Between a robot's elbow joint and its forearm sits a hollow corner piece without a drive of its own, which must pass on up to 150 Nm and lead cables round the bend. Taking heights from its lower face, the joint's flange meets it there with an 88 mm pilot 4 mm high, ten M4 screws on a 99 mm circle and a 4 mm dowel on the same circle; the forearm's end ring has the same pattern and stands on a side port whose axis is at 59.4 and whose face is 67 mm from the main axis. A 114 mm lid closes the top on a plane slanted 16° that crosses the axis at 102, held by three M3 screws 51.5 mm out. The arm is wiped with a damp cloth; 50 pieces a year.

At 50 a year only a pattern is affordable, so this is a sand casting in A356 round one core, milled at its two joint faces and the slanted top.

The barrel is 114 mm outside with 4.5 mm walls. The elbow's torque twists the barrel and bends the branch. As plain tubes both are lightly stressed, the barrel with 150 Nm / 81,500 mm³ = 1.8 MPa in shear and the branch, where it leaves the barrel, with 150 Nm / 40,100 mm³ = 3.7 MPa in bending, and pouring decides the wall. The branch widens from 108 mm at the barrel's axis to 114 mm at its face and has a 4 mm radius at the crotch.

Both joint faces need depth for threads that the wall can't give. Each therefore gets a ring 13 mm thick with the 88 mm bore. The M4 threads go 7.4 mm deep and their core holes end inside the ring, so no screw hole opens into the cable room.

The bore stays open from face to face, wide enough to draw leads round the corner by hand with the lid off. Three small bosses inside the wall take the lid's screws.

The part in CadQuery (millimetres):

```python
"""Elbow counterpart."""

import math
import cadquery as cq

LEAD_IN = 0.5
PITCH = {3: 0.5, 4: 0.7}

# One size of joint module. z runs from the output face toward the lid; the branch points along +x.
D = 114
WALL = 4.5
HEIGHT = 68.4  # output face to the branch's axis
BRANCH = 67  # own axis to the branch's face
RIM = 111  # the slanted rim crosses the axis here
LID_SCREWS = (60, 180, 300)
SEAM_SCREWS = (4, 10, 10, 99)  # thread, length, count, circle
FLANGE_T = 4
PILOT_D = 88
COLLAR_T = 13  # the tapped ring inside the branch

ELBOW_OFFSET = 127.8
COUNTERPART_H, COUNTERPART_WEB = ELBOW_OFFSET - HEIGHT, (-2, COLLAR_T)
RIM_SLANT, BRANCH_TAPER, CROTCH_R, CORE_R = 16, 6, 4, 2
LID_INSET = 5.5
LID_BOSS = 8.4
RIB_ANGLES, RIB_T, RIB_H, LID_BOSS_H, LID_SPOT, LID_THREAD = (105, 135, 225, 255), 4, 2, 17, 3, 9


def tan(degrees):
    return math.tan(math.radians(degrees))


def polar(r, degrees):
    return r * math.cos(math.radians(degrees)), r * math.sin(math.radians(degrees))


def blind(d, depth, core, core_depth):
    """A hole that ends in the drill's point."""
    return (
        cq.Workplane("XZ")
        .polyline([
            (0, 0), (d / 2, 0), (d / 2, -depth), (core / 2, -depth),
            (core / 2, -core_depth), (0, -core_depth - core / 2 / tan(70)),
        ])
        .close()
        .revolve(360, (0, 0), (0, 1))
        .val()
    )


def tap(d, depth):
    """A blind thread; its core is drilled three pitches deeper."""
    return blind(d, depth, d - PITCH[d], depth + 3 * PITCH[d])


def ream(d, depth):
    """A blind dowel hole."""
    return blind(d, depth, d - 0.2, depth + 1)


def lid_places(z):
    """The lid's screws, on the slanted plane through z."""
    return [(x, y, z + x * tan(RIM_SLANT)) for x, y in (polar(D / 2 - LID_INSET, a) for a in LID_SCREWS)]


def branch_cone(height, wall, length):
    root = D - BRANCH_TAPER - 2 * wall
    cone = cq.Solid.makeCone(root / 2, (root + BRANCH_TAPER * length / BRANCH) / 2, length)
    return cq.Workplane(obj=cone.moved(cq.Plane((0, 0, height), (0, 0, -1), (1, 0, 0)).location))


def housing_skin(height):
    """Barrel and branch with their blend, all three ends left long."""
    return (
        cq.Workplane(cq.Plane((0, 0, height), (-1, 0, 0), (0, 0, 1)))
        .cylinder(D + 60, D / 2)
        .union(branch_cone(height, 0, BRANCH + 12))
        .edges("%BSPLINE")
        .fillet(CROTCH_R)
    )


def housing_room(height, rim, web, web_bore):
    """The hollow of a housing as cast: round a web, ribs and the lid's bosses, and open at both ends of the barrel."""
    inner = D / 2 - WALL
    top = height + D / 2 + 60
    room = (
        cq.Workplane("XZ")
        .moveTo(0, web[0])
        .lineTo(web_bore / 2, web[0])
        .lineTo(web_bore / 2, web[1])
        .lineTo(inner - CORE_R, web[1])
        .tangentArcPoint((inner, web[1] + CORE_R), relative=False)
        .lineTo(inner, top)
        .lineTo(0, top)
        .close()
        .revolve(360, (0, 0), (0, 1))
        .rotate((0, 0, 0), (0, 0, 1), 200)
    )

    above_web = cq.Workplane(origin=(0, 0, web[1])).box(2 * D, 2 * D, 2 * D, centered=(True, True, False))
    pocket = (
        branch_cone(height, WALL, BRANCH - COLLAR_T)
        .intersect(above_web)
        .edges("not %LINE")
        .filter(lambda edge: edge.Center().x > 1)
        .fillet(CORE_R + 0.5)
    )
    room = room.union(pocket)

    # bosses that run into the wall
    r, reach = LID_BOSS / 2, 3
    boss = (
        cq.Workplane(origin=(D / 2 - LID_INSET - r, 0, 0))
        .box(r + reach, 2 * r, LID_BOSS_H + 8, centered=(False, True, False))
        .edges("|Z and <X")
        .fillet(r - 0.2)
    )
    for angle, place in zip(LID_SCREWS, lid_places(rim - LID_BOSS_H)):
        room = room.cut(boss.rotate((0, 0, 0), (0, 0, 1), angle).translate((0, 0, place[2])))

    for angle in RIB_ANGLES:
        low, high = web[1] - 1, rim + polar(inner, angle)[0] * tan(RIM_SLANT) - 4
        rib = (
            cq.Workplane(origin=(inner - RIB_H, 0, low))
            .box(RIB_H + 1, RIB_T, high - low, centered=(False, True, False))
            .rotate((0, 0, 0), (0, 0, 1), angle)
        )
        room = room.cut(rib)
    return room


def seam_pilot(face):
    """The pilot bore that takes an output flange or an end ring."""
    depth = COLLAR_T + 1
    pilot = (
        cq.Workplane("XZ")
        .polyline([
            (0, 0), (PILOT_D / 2 + LEAD_IN, 0), (PILOT_D / 2, -LEAD_IN),
            (PILOT_D / 2, -depth), (0, -depth),
        ])
        .close()
        .revolve(360, (0, 0), (0, 1))
        .val()
    )
    return cq.Workplane(obj=pilot.moved(face.location))


def seam_threads(face):
    """A ring of screws, half a step off the x axis."""
    thread, length, count, circle = SEAM_SCREWS
    screw = tap(thread, length - FLANGE_T + 2 * PITCH[thread])
    return (
        cq.Workplane(face)
        .polarArray(circle / 2, 180 / count, 360, count)
        .eachpoint(lambda loc: screw.moved(loc), True)
    )


def seam_dowel(face):
    """The dowel that clocks a seam; it has the size of the seam's screws."""
    thread, length, count, circle = SEAM_SCREWS
    dowel = ream(thread, length - FLANGE_T)
    return (
        cq.Workplane(face)
        .pushPoints([polar(circle / 2, 72 / count)])
        .eachpoint(lambda loc: dowel.moved(loc), True)
    )


rim = RIM + COUNTERPART_H - HEIGHT
branch_face = cq.Plane((BRANCH, 0, COUNTERPART_H), (0, 0, -1), (1, 0, 0))
bottom_face = cq.Plane((0, 0, 0), (1, 0, 0), (0, 0, -1))

# the ends of barrel and branch
ends = (
    cq.Workplane("XZ")
    .polyline([
        (-D, 0), (BRANCH, 0),
        (BRANCH, rim + BRANCH * tan(RIM_SLANT)), (-D, rim - D * tan(RIM_SLANT)),
    ])
    .close()
    .extrude(D, both=True)
)

body = (
    housing_skin(COUNTERPART_H)
    .intersect(ends)
    .cut(housing_room(COUNTERPART_H, rim, COUNTERPART_WEB, PILOT_D))
    .cut(seam_pilot(branch_face))
)
for face in (branch_face, bottom_face):
    body = body.cut(seam_threads(face)).cut(seam_dowel(face))

# spot faces for the drill
spots = (
    cq.Workplane()
    .pushPoints(lid_places(rim - LID_SPOT))
    .cylinder(LID_SPOT + 1, 2, centered=(True, True, False))
)
lid_thread = tap(3, LID_THREAD)
lid_threads = (
    cq.Workplane()
    .pushPoints(lid_places(rim - LID_SPOT))
    .eachpoint(lambda loc: lid_thread.moved(loc), True)
)

result = body.cut(spots).cut(lid_threads)
```
